A robot vacuum drags a wet pad under its rear third. Design the pad; the robot is round, radius 170 mm. Measure from its centre, rearward and to either side.

- A rigid plate presses the pad down; its underside is 4 mm above the floor. It follows the pad's outline, a little smaller, and carries four patches of hook tape, 40 x 20 mm, at 112 mm aside and 76 back, and at 45 aside and 135 back.
- The drive wheels' openings end 44 mm back. The roller's guard fills the middle to 90 mm aside and 70 mm back. Touch neither.
- Wipe a width of at least 250 mm, and reach just past the robot's rear edge, toward skirting boards.
- Water drips on from above.
- The user pulls the pad off and machine-washes it.
- 100,000 a year with the robot.

Microfibre cloth holds water, picks up fine dirt and stands washing. Its loops also cling to the hook tape, so the pad needs no fastener of its own and peels off by hand. It is cut in one stroke on a steel-rule die, as the outline is flat.

The cloth is 4.6 mm thick when free. Under the plate it has 4 mm, so it is squeezed by 0.6 mm wherever the plate covers it.

The outline uses the room that the robot leaves. It is 282 mm wide and starts 45 mm back, just behind the wheel openings. A notch of 185 x 26 mm goes round the roller's guard, with 2.5 mm at its sides and 1 mm behind it. The rear edge is an arc of radius 172.5, which reaches 2.5 mm past the body. The front corners are rounded by 6.5 mm, so they catch less on carpet edges.

The part in CadQuery (millimetres):

```python
"""Mop cloth."""

import cadquery as cq

MOP_R = 172.5
MOP_HALF = 141
MOP_FRONT = 45
MOP_NOTCH = (92.5, 71)
CLOTH_FREE = 4.6

notch_x, notch_y = MOP_NOTCH
side = [(notch_x, notch_y), (notch_x, MOP_FRONT), (MOP_HALF, MOP_FRONT), (MOP_HALF, 200)]

cloth = (
    cq.Workplane("XY")
    .polyline(side + [(-u, v) for u, v in side[::-1]])
    .close()
    .extrude(CLOTH_FREE)  # the plate presses it on the floor
    .edges("|Z")
    .edges("<Y")
    .fillet(6.5)
    .intersect(cq.Workplane("XY").circle(MOP_R).extrude(CLOTH_FREE))
)

result = cloth
```
